Cool a 17 x 17 mm controller chip that gives off 4.4 W on a server's network card, keeping its case below 100 °C in 35 °C air that flows along x at 1.5 m/s. From the chip's centre there is room for 38 mm each way along x and 25 mm each way along y, up to 11.5 mm above the board; the chip is 1.8 mm high and carries a soft thermal pad, 1.5 mm thick, which should be squeezed by about a fifth. Four bought standoffs at x = ±26, y = ±19.4 mm have shoulders 3 mm above the board and 2.6 mm spigots for a 2 mm plate, riveted over to 3.3 mm heads; 100,000 sets a year.

With the underside 3 mm above the board, the pad has 1.2 mm left, the squeeze asked for. That leaves 8.5 mm of height, of which the sink uses 8.3.

Straight fins along the air stream suit an extrusion in aluminium 6063-T6, sawn to 73 mm, drilled and black anodised. Ten fins of 1 mm rise 6.3 mm above the base. Their sides alone give 2 x 10 x 6.3 x 73 = 92 cm², against 33 cm² for a flat plate of the same plan.

The base is 2 mm thick to suit the spigots. A fin pitch of 4.85 mm puts the middle of each outer channel at y = ±19.4. The channel is 3.85 mm wide, so the 2.7 mm holes miss the fins and the 3.3 mm rivet heads fit between them. Roots and tips have 0.4 mm radii for the extrusion die.

CAD program (CadQuery, mm):

```python
"""Heat sink, centred over the chip; z = 0 is its underside, 3 mm above the board."""

import cadquery as cq

SIDES = (1, -1)
SINK_L = 73
SINK_H = 8.3
SINK_BASE = 2
FINS, FIN_T, FIN_PITCH, FIN_R = 10, 1, 4.85, 0.4
SINK_W = (FINS - 1) * FIN_PITCH + FIN_T
POSTS = [(i * 26, j * (FINS - 2) * FIN_PITCH / 2) for i in SIDES for j in SIDES]
POST_HOLE_D = 2.7
BASE = (True, True, False)

result = (
    cq.Workplane("XY")
    .box(SINK_L, SINK_W, SINK_BASE, centered=BASE)
    .rarray(1, FIN_PITCH, 1, FINS)
    .box(SINK_L, FIN_T, SINK_H, centered=BASE)
    .edges("|X")
    .fillet(FIN_R)
    .faces("<Z")
    .workplane(origin=(0, 0, 0))
    .pushPoints(POSTS)
    .hole(POST_HOLE_D)
)
```
